The front half of a crane scale's display housing carries the display and keys, and covers a gauged link that stands beside them. From the middle of the face and the seam plane, the link (26 wide, 20 deep) is centred 61 mm left and 4 mm forward; it takes two M3 screws 15 mm apart at 13 mm up, and must not be touched below 4.5 mm up, where it is gauged. A board, its front 17.1 mm forward, is held at (±10.5, -24.5) and (±26, 28.5), and carries a 70 x 36 mm display centred 6 mm up and three switches 11 mm tall, 21 mm apart at 19.5 mm down; a 0.15 mm printed film covers both over a 0.75 mm clear pane, and the rear half arrives with a lip 1.15 thick and 2 high and 2.9 mm screws at (±34.5, ±30.5), 14 mm forward, for 20,000 splash-proof housings a year.

Bosses, recesses and link cover come out of one mould in ABS, which is tough enough for knocks. Walls are 2.5 mm, the face 2.8 mm, with 1.5 degrees of draft outside.

The housing is 95 x 81 mm at the seam, and its face stands 29 mm forward. An 0.8 mm recess for the film then puts the film's back 0.1 mm above the switches. The window is 63 x 28.5 mm with a 0.75 mm seat for the pane. Each key has a recess 0.5 mm deep, so the film can give, and a 5 mm hole for the stem.

The cover grips the link only above the gauged part: a cross wall and the upper end wall leave 0.1 mm a side. Below, the opening clears it by 1 mm in front and 1.5 mm sideways, so that slight turning on the screws makes no contact. Counterbores 2.2 mm deep sink the M3 heads almost flush.

The opening below stands 1 to 1.5 mm open round the link, and the hollow cover would lead water from there to the board. So a wall closes the whole mouth between cover and housing, 44.8 to 46 mm left of the middle. There it is 2 mm from the link, and stays behind the housing's side wall above the mouth, so that the mould's core can draw. It is 1.2 mm thick at the seam and 1.5 mm at its root. A notch in its edge, 4.5 mm wide and 1.2 mm deep, takes the gauges' four 0.9 mm wires side by side.

The rear half's designer is asked for a plain wall in the same place, up to the seam; without it the housing is not splash-proof. Before the halves are closed, a bead of neutral-curing silicone is laid along this wall's edge and over the wires, and on to the lip at both ends.

Eight 6 mm posts with 2.2 mm pilot holes take the board's and the rear half's screws. A rebate round the seam receives the lip. Beside the cover it stops, as the lip does 23 mm above and below the middle, so that the wall's foot and the seam's faces stay whole there.

The part in CadQuery (millimetres):

```python
"""Front shell."""

import cadquery as cq
from math import copysign, radians, sqrt, tan

CLEVIS_Z = 89.8
LINK_W, LINK_T = 26, 20
COVER_SCREW_Z = 62.5
COVER_SCREW_PITCH = 15
CASE_X, CASE_Z, SEAM_Y = 61, CLEVIS_Z + 49.5, 4
CASE_W, CASE_H, SIDE_R, CORNER_R, EDGE_R = 95, 81, 145, 9, 2
FRONT_D, WALL, FACE_WALL, DRAFT, RIB_DRAFT = 29, 2.5, 2.8, 1.5, 0.5
COVER_LEFT, COVER_H, COVER_Y, COVER_R, COVER_D = 17, 42, -1, 1, 18
LINK_SNUG, LINK_GAP = 0.1, 1  # the cover hugs the link above the neck and must not touch it below
LINK_SIDE_GAP = 1.5  # more room sideways, where the housing can turn on its screws; it relieves the cover's end wall
SADDLE_Y, SADDLE_REACH = 5.5, 22
COVER_BORE_D, COVER_BORE_R, COVER_FLOOR, COVER_BOSS_D = 7, 0.5, 1.8, 11
LIP_T, LIP_H, PLAY = 1.15, 2, 0.15
LIP_END = 23  # beside the link cover the lip stops, this far above and below the middle
MOUTH_X, MOUTH_T = -45.4, 1.2  # wall between cover and housing; further in, it would lock the shell on the mould's core
WIRES_Y, WIRES_W, WIRES_DEEP = -5, 4.5, 1.2  # notch for the gauges' four wires
PANEL_H = 58
PANEL_INSET = 3
PANEL_R = 3
PANEL_DEEP = 0.8
WINDOW_W, WINDOW_H, WINDOW_R, WINDOW_Y = 63, 28.5, 2.5, 6
PANE_T, PANE_LAP = 0.75, 1.5  # backs the overlay and guards the glass
KEY_W, KEY_H, KEY_R, KEY_PITCH, KEY_Y = 16.5, 11.5, 2.5, 21, -19.5  # here the overlay spans a recess and is pressed onto a switch
KEY_DEEP = 0.5
KEY_HOLE_D = 5
KEY_GAP = 0.1
CASE_SCREWS = [(x, y) for x in (-34.5, 34.5) for y in (-30.5, 30.5)]
POST_D, PILOT_D, CLEAR_D, POST_Z, ROOT_R = 6, 2.2, 3.4, 14, 0.6
RIB_T = 1.3
RIB_L = 6
INNER_Z = FRONT_D - FACE_WALL
PANEL_Z = FRONT_D - PANEL_DEEP
KEYS = [(k * KEY_PITCH, KEY_Y) for k in (-1, 0, 1)]
COVER_SCREWS = [(s * COVER_SCREW_PITCH / 2 - CASE_X, CLEVIS_Z + COVER_SCREW_Z - CASE_Z) for s in (-1, 1)]
BOARD_SCREWS = [(-KEY_PITCH / 2, -24.5), (KEY_PITCH / 2, -24.5), (-26, 28.5), (26, 28.5)]
SWITCH_H = 11
BOARD_Z = PANEL_Z - KEY_GAP - SWITCH_H


def barrel(inset, height, corner_r):
    """A barrel-sided face, its sides inset from those of the display housing."""
    y = height / 2
    x = sqrt((SIDE_R - inset) ** 2 - y**2) - (SIDE_R - CASE_W / 2)
    bulge = CASE_W / 2 - inset
    return (
        cq.Sketch()
        .segment((-x, -y), (x, -y))
        .arc((x, -y), (bulge, 0), (x, y))
        .segment((x, y), (-x, y))
        .arc((-x, y), (-bulge, 0), (-x, -y))
        .assemble()
        .vertices()
        .fillet(corner_r)
    )


def outline(inset=0):
    """The barrel-sided outline of the display housing."""
    return barrel(inset, CASE_H - 2 * inset, CORNER_R - inset)


def shell_form(wall=0):
    """Housing and link cover of the shell; with a wall, the room inside them."""
    depth = FRONT_D - wall * FACE_WALL / WALL
    cover = (
        cq.Workplane(origin=(wall - COVER_LEFT - CASE_X / 2, COVER_Y, 0))
        .rect(CASE_X, COVER_H - 2 * wall)
        .extrude(COVER_D - wall, taper=DRAFT)
        .edges("not <Z")
        .fillet(COVER_R / 2 if wall else COVER_R)
    )
    housing = cq.Workplane().placeSketch(outline(wall)).extrude(depth, taper=DRAFT)
    form = cover.union(housing).edges(">Z").fillet(EDGE_R / 2 if wall else EDGE_R)
    if not wall:
        root = cq.selectors.BoxSelector((-CASE_W / 2, -CASE_H, 1), (4 - CASE_W / 2, CASE_H, COVER_D + 0.1))
        form = form.edges(root).fillet(COVER_R)
    return form


def posts(places, d, tip, root):
    """Drafted round posts or wells, d across at the height tip."""
    height = abs(root - tip)
    wide = d / 2 + height * tan(radians(RIB_DRAFT))
    way = cq.Vector(0, 0, copysign(1, root - tip))
    cones = [cq.Solid.makeCone(d / 2, wide, height, cq.Vector(x, y, tip), way) for x, y in places]
    return cq.Workplane(obj=cq.Compound.makeCompound(cones))


def post_roots(shell, places, z):
    return shell.edges("%CIRCLE").filter(
        lambda e: any((e.Center() - cq.Vector(x, y, z)).Length < 1e-3 for x, y in places)
    )


def rib(x, y, z, width, length, height):
    """A drafted rib that thickens upwards."""
    more = 2 * height * tan(radians(RIB_DRAFT))
    return (
        cq.Workplane(origin=(x, y, z))
        .rect(width, length)
        .workplane(offset=height)
        .rect(width + more, length + more)
        .loft(ruled=True)
    )


def link_half(gap, side, draft, down):
    deep = LINK_T / 2 + gap + SEAM_Y
    top = LINK_W / 2 + side
    bottom = top + deep * tan(radians(draft))
    return (
        cq.Workplane("XZ", origin=(-CASE_X, 0, 0))
        .polyline([(-bottom, 0), (bottom, 0), (top, deep), (-top, deep)])
        .close()
        .extrude(down * (COVER_H / 2 + 2))
    )


def link_way():
    """The link's passage: snug in the saddle and the cover's upper wall, clear in its lower wall."""
    upper = link_half(LINK_SNUG, LINK_SNUG, RIB_DRAFT, -1)
    lower = link_half(LINK_GAP, LINK_SIDE_GAP, DRAFT, 1)
    return upper.union(lower)


def saddle():
    """A cross wall just above the neck; with the upper wall it keeps the housing from turning on its screws."""
    return rib(-CASE_X, SADDLE_Y, 0, 2 * SADDLE_REACH, RIB_T, FRONT_D)


def bare_shell():
    seat = SEAM_Y + LINK_T / 2
    shell = (
        shell_form()
        .cut(shell_form(WALL).cut(saddle()))
        .cut(link_way())
        .union(posts(COVER_SCREWS, COVER_BOSS_D, seat, COVER_D - WALL / 2))
        # Counterbores for the screws that hold a shell on the link.
        .cut(posts(COVER_SCREWS, COVER_BORE_D, seat + COVER_FLOOR, COVER_D))
        .cut(posts(COVER_SCREWS, CLEAR_D, seat, seat + COVER_FLOOR))
    )
    return post_roots(shell, COVER_SCREWS, COVER_D).fillet(COVER_BORE_R)


def panel():
    """The outline of the overlay's seat."""
    return barrel(PANEL_INSET + PANEL_DEEP, PANEL_H - 2 * PANEL_DEEP, PANEL_R - PANEL_DEEP)


def rounded(width, height, r):
    return cq.Sketch().rect(width, height).vertices().fillet(r)


def window(more=0):
    face = rounded(WINDOW_W + 2 * more, WINDOW_H + 2 * more, WINDOW_R + more)
    return cq.Workplane(origin=(0, WINDOW_Y, PANEL_Z)).placeSketch(face)


def cut_face_openings(shell):
    """Seats of overlay and pane, the window, and the keys' recesses with a hole for each switch's stem."""
    seat = cq.Workplane(origin=(0, 0, PANEL_Z))
    key = rounded(KEY_W, KEY_H, KEY_R)
    keys = [key.moved(cq.Location((x, y, 0))) for x, y in KEYS]
    return (
        shell.cut(seat.placeSketch(panel()).extrude(PANEL_DEEP, taper=-45))
        .cut(window().extrude(INNER_Z - PANEL_Z))
        .cut(seat.pushPoints(KEYS).circle(KEY_HOLE_D / 2).extrude(INNER_Z - PANEL_Z))
        .cut(seat.placeSketch(*keys).extrude(-KEY_DEEP, taper=DRAFT))
        .cut(window(PANE_LAP + 0.2).extrude(-PANE_T))
    )


def lip_rebate():
    """Room for the lip; beside the cover, where the lip stops, the seam's faces stay whole."""
    rebate = cq.Workplane().placeSketch(outline(WALL - LIP_T - PLAY)).extrude(LIP_H + PLAY)
    beside = cq.Workplane(origin=(-CASE_W / 2, 0, 0)).rect(CASE_W, 2 * (LIP_END - PLAY)).extrude(2 * LIP_H)
    return rebate.cut(beside)


def mouth_wall():
    """Keeps water in the link cover from the board; its ends and root reach halfway into the cover's walls."""
    wall = rib(MOUTH_X, COVER_Y, 0, MOUTH_T, COVER_H - WALL, COVER_D - WALL / 2)
    notch = cq.Workplane(origin=(MOUTH_X, WIRES_Y, 0)).rect(2 * MOUTH_T, WIRES_W).extrude(WIRES_DEEP)
    return wall.cut(notch)


shell = cut_face_openings(bare_shell()).cut(lip_rebate()).union(mouth_wall())
shell = shell.union(posts(CASE_SCREWS, POST_D, POST_Z, INNER_Z)).union(posts(BOARD_SCREWS, POST_D, BOARD_Z, INNER_Z))
shell = post_roots(shell, CASE_SCREWS + BOARD_SCREWS, INNER_Z).fillet(ROOT_R)
for x, y in CASE_SCREWS:
    shell = shell.union(rib(x, y + copysign(RIB_L / 2 + 2, y), POST_Z + 1, RIB_T, RIB_L, INNER_Z - POST_Z - 0.5))
shell = shell.cut(posts(CASE_SCREWS, PILOT_D, INNER_Z, POST_Z)).cut(posts(BOARD_SCREWS, PILOT_D, INNER_Z, BOARD_Z))

result = shell
```
